Driven wheel of a classroom robot car, without its tyre. Need: 6,000 a year, all alike for left and right. Heights are in mm outward from the tyre's inner side.

The rim must:
- carry a rubber tyre, 26 wide, on a seat of 50 mm diameter between two flanges of 53 mm diameter, each 1.3 wide;
- fit a plastic motor shaft of 5.4 mm diameter with two flats 3.7 apart, which run from height −5.6 to its end at height 2.7;
- stay clear of the gearbox face at height −6.2, and of a bracket and screw heads that reach height −1.8 and begin 5.5 from the shaft's axis;
- keep itself and the tyre clear of the car's upper plate, whose edge reaches height −1.6 and lies 13.5 to 15.5 above the axis;
- pass on 0.078 N m and carry 2 N of weight;
- go on and come off by hand, without screws or glue, and not fall off in use.

It is in plain view, so it should look like a car wheel.

Six thousand a year pays for a mould, so the rim is ABS with walls near 1.7 mm. The hub is thicker: 2.6 to 3.3 mm round its core, which must draw out through the narrow socket, and up to 3.5 mm where two spokes meet. It cools last, and may sink a little on the cap.

The shaft ends only 2.7 mm inside the wheel, too short a hold. A boss, 8.4 mm across at its end, therefore stands 5.5 mm out towards the gearbox. It stops 0.7 mm short of the face and 0.1 mm short of the shaft's round part, and slips past the bracket. The socket is then 8.5 mm deep.

Its bore is 5.45 × 3.75 mm, loose enough to start by hand, and the flats pass on the torque. Grip comes from four small ribs. They taper, so they are free at the mouth and crush by 0.06 mm on the flats at the bottom. I estimate 40 N of hold, still to be tested.

Five broad spokes form a star 7 mm deep. Solid, they would sink on the face, so they are hollow from behind. The barrel opens 0.4 mm towards the inner side for draft, and the flanges' inner flanks lean for the mould's slides.

CAD program (FreeCAD, mm):

```python
"""Rear rim."""

import math

import FreeCAD as App
import Part
from FreeCAD import Vector

WHEEL_W = 26
RIM_R, SEAT_R, BARREL_R, FLANGE_W = 26.5, 25, 23.3, 1.3
RIM_WALL, SPOKES = 1.7, 5
REAR_SPOKE_TURN = 12
STAR_BACK, STAR_FACE, STAR_LEDGE_R = 18, 25, 21.5
BOSS_D, BOSS_OUT, RIB_R, CRUSH_RIB = 9, 5.5, 0.3, 0.06  # the boss keeps the tyre off the upper plate; four ribs alone grip the shaft, with about 40 N
GEARBOX_W = 18.8
SHAFT_D, SHAFT_FLATS, SHAFT_L, SHAFT_PLAY = 5.4, 3.7, 36.6, 0.05
MOTOR_Y = 24.5
EAR_Y = MOTOR_Y + GEARBOX_W / 2
REAR_WHEEL_Y = EAR_Y + 0.7 + BOSS_OUT  # inner face
TAPER = math.tan(math.radians(2))
AXIS = Vector(0, 0, 1)


def turned(point, angle):
    a = math.radians(angle)
    return (point[0] * math.cos(a) - point[1] * math.sin(a), point[0] * math.sin(a) + point[1] * math.cos(a))


def rounded(points, corners, radius):
    """A closed wire through the points, with the given corners rounded."""
    ends, arcs = [], []
    for i, p in enumerate(points):
        if p in corners:
            a = (points[i - 1] - p).normalize()
            b = (points[(i + 1) % len(points)] - p).normalize()
            half = a.getAngle(b) / 2
            start = p + a * (radius / math.tan(half))
            end = p + b * (radius / math.tan(half))
            middle = p + (a + b).normalize() * (radius / math.sin(half) - radius)
            ends.append((start, end))
            arcs.append(Part.Arc(start, middle, end).toShape())
        else:
            ends.append((p, p))
            arcs.append(None)
    edges = []
    for i, arc in enumerate(arcs):
        edges.append(Part.LineSegment(ends[i - 1][1], ends[i][0]).toShape())
        if arc:
            edges.append(arc)
    return Part.Wire(edges)


def raised(points, height):
    """The counterclockwise outline at the given height, drawn in by the taper."""
    top = []
    for i, p in enumerate(points):
        u = (p - points[i - 1]).normalize()
        v = (points[(i + 1) % len(points)] - p).normalize()
        n, m = Vector(-u.y, u.x, 0), Vector(-v.y, v.x, 0)
        top.append(p + (n + m) * (height * TAPER / (1 + n.dot(m))) + Vector(0, 0, height))
    return top


def flatted(d, flats, z):
    r, y = d / 2, flats / 2
    x = math.sqrt(r ** 2 - y ** 2)
    return Part.Face(Part.Wire([
        Part.Arc(Vector(x, -y, z), Vector(r, 0, z), Vector(x, y, z)).toShape(),
        Part.LineSegment(Vector(x, y, z), Vector(-x, y, z)).toShape(),
        Part.Arc(Vector(-x, y, z), Vector(-r, 0, z), Vector(-x, -y, z)).toShape(),
        Part.LineSegment(Vector(-x, -y, z), Vector(x, -y, z)).toShape(),
    ]))


def revolved(profile, corner, radius):
    """The (radius, height) profile turned about Z, with one corner rounded."""
    points = [Vector(x, 0, z) for x, z in profile]
    face = Part.Face(rounded(points, [Vector(corner[0], 0, corner[1])], radius))
    return face.revolve(Vector(0, 0, 0), AXIS, 360)


def rim_outside():
    """The seat between the two flanges, from the inner face outward; the flanks lean, for the mould's slides."""
    return [(RIM_R, 0), (RIM_R, FLANGE_W - 0.2), (SEAT_R, FLANGE_W), (SEAT_R, WHEEL_W - FLANGE_W), (RIM_R, WHEEL_W - FLANGE_W + 0.2), (RIM_R, WHEEL_W)]


BARREL_MOUTH = BARREL_R + 0.4
STAR_TIP, STAR_VALLEY_R = (BARREL_R + 0.6, 2.6), 10.9
STAR_POCKET = [(10.6, -3.9), (22.6, -1.1), (22.6, 1.1), (10.6, 3.9)]
CUP_R, CAP_R, CAP_TOP, CUP_PIP = 8.7, 4.6, 23.5, (5.2, 225)
REAR_BACK = [(BARREL_R, STAR_BACK), (BARREL_MOUTH, 0)]


def spoke_pockets():
    # The spokes are hollow from behind
    pockets = []
    for k in range(SPOKES):
        back = [Vector(*turned(p, REAR_SPOKE_TURN + 360 * k / SPOKES), STAR_BACK) for p in STAR_POCKET]
        front = raised(back, STAR_FACE - STAR_BACK - RIM_WALL)
        pockets.append(Part.makeLoft([Part.makePolygon(w + w[:1]) for w in (back, front)], True, True))
    return pockets


socket_top = SHAFT_L / 2 + MOTOR_Y - REAR_WHEEL_Y + 0.3
star_back = [Vector(*turned(p, REAR_SPOKE_TURN + 360 * k / SPOKES), STAR_BACK)
             for k in range(SPOKES)
             for p in ((STAR_TIP[0], -STAR_TIP[1]), STAR_TIP, turned((STAR_VALLEY_R, 0), 180 / SPOKES))]
star_face = raised(star_back, STAR_FACE - STAR_BACK)
star = Part.makeLoft([
    rounded(star_back, star_back[2::3], 3.5),
    rounded(star_face, star_face[2::3], 3.5 + (STAR_FACE - STAR_BACK) * TAPER),
], True, True)

section = [(STAR_LEDGE_R, STAR_BACK), *REAR_BACK, *rim_outside(), (SEAT_R - 0.4, WHEEL_W), (SEAT_R - 0.6, WHEEL_W - 0.6),
           (BARREL_R + 0.1, WHEEL_W - 0.6), (BARREL_R - 0.1, STAR_BACK + RIM_WALL), (STAR_LEDGE_R + 0.1, STAR_BACK + RIM_WALL)]
rim = revolved(section, (RIM_R, WHEEL_W), 0.6)
rim = rim.fuse(star).removeSplitter()
rim = rim.cut(spoke_pockets())

cup = [(0, CAP_TOP), (CAP_R, CAP_TOP), (CAP_R + 0.2, STAR_BACK + RIM_WALL), (CUP_R - 0.3, STAR_BACK + RIM_WALL), (CUP_R, STAR_FACE), (0, STAR_FACE)]
rim = rim.cut(revolved(cup, (CAP_R, CAP_TOP), 0.6))

pip = Part.makeCone(0.8, 0.7, 2.6, Vector(*turned((CUP_PIP[0], 0), CUP_PIP[1]), STAR_BACK + RIM_WALL))  # pip beside the cap
rim = rim.fuse(pip).removeSplitter()

rim = rim.cut([Part.makeCone(0.5, 0.7, 0.5, Vector(*turned((15.3, 0), REAR_SPOKE_TURN + 360 * k / SPOKES), STAR_FACE - 0.5))
               for k in range(SPOKES)])

# boss for the gear motor's 5.4 shaft with flats 3.7 apart
boss = Part.makeCone(BOSS_D / 2 - 0.3, BOSS_D / 2, STAR_BACK + BOSS_OUT, Vector(0, 0, -BOSS_OUT))
rim = rim.fuse(boss).removeSplitter()
socket = flatted(SHAFT_D + SHAFT_PLAY, SHAFT_FLATS + SHAFT_PLAY, -BOSS_OUT).extrude(Vector(0, 0, socket_top + BOSS_OUT))
rim = rim.cut(socket).removeSplitter()
mouth = [e for e in rim.Edges if e.CenterOfMass.z < -BOSS_OUT + 0.01 and e.Length < 2 * BOSS_D / 2]
rim = rim.makeChamfer(0.4, mouth)

# tapered ribs that crush on the shaft's flats
rib_y = SHAFT_FLATS / 2 + RIB_R - CRUSH_RIB
rib_l = socket_top + BOSS_OUT - 1
ribs = [Part.makeCone(RIB_R - 0.1, RIB_R, rib_l, Vector(x, y, socket_top - rib_l)) for x in (-1, 1) for y in (-rib_y, rib_y)]
rim = rim.fuse(ribs).removeSplitter()
rim = rim.cut(Part.makeCone(1.75, 1.5, CAP_TOP - RIM_WALL - socket_top, Vector(0, 0, socket_top)))

result = rim.removeSplitter()
Part.show(result)
```
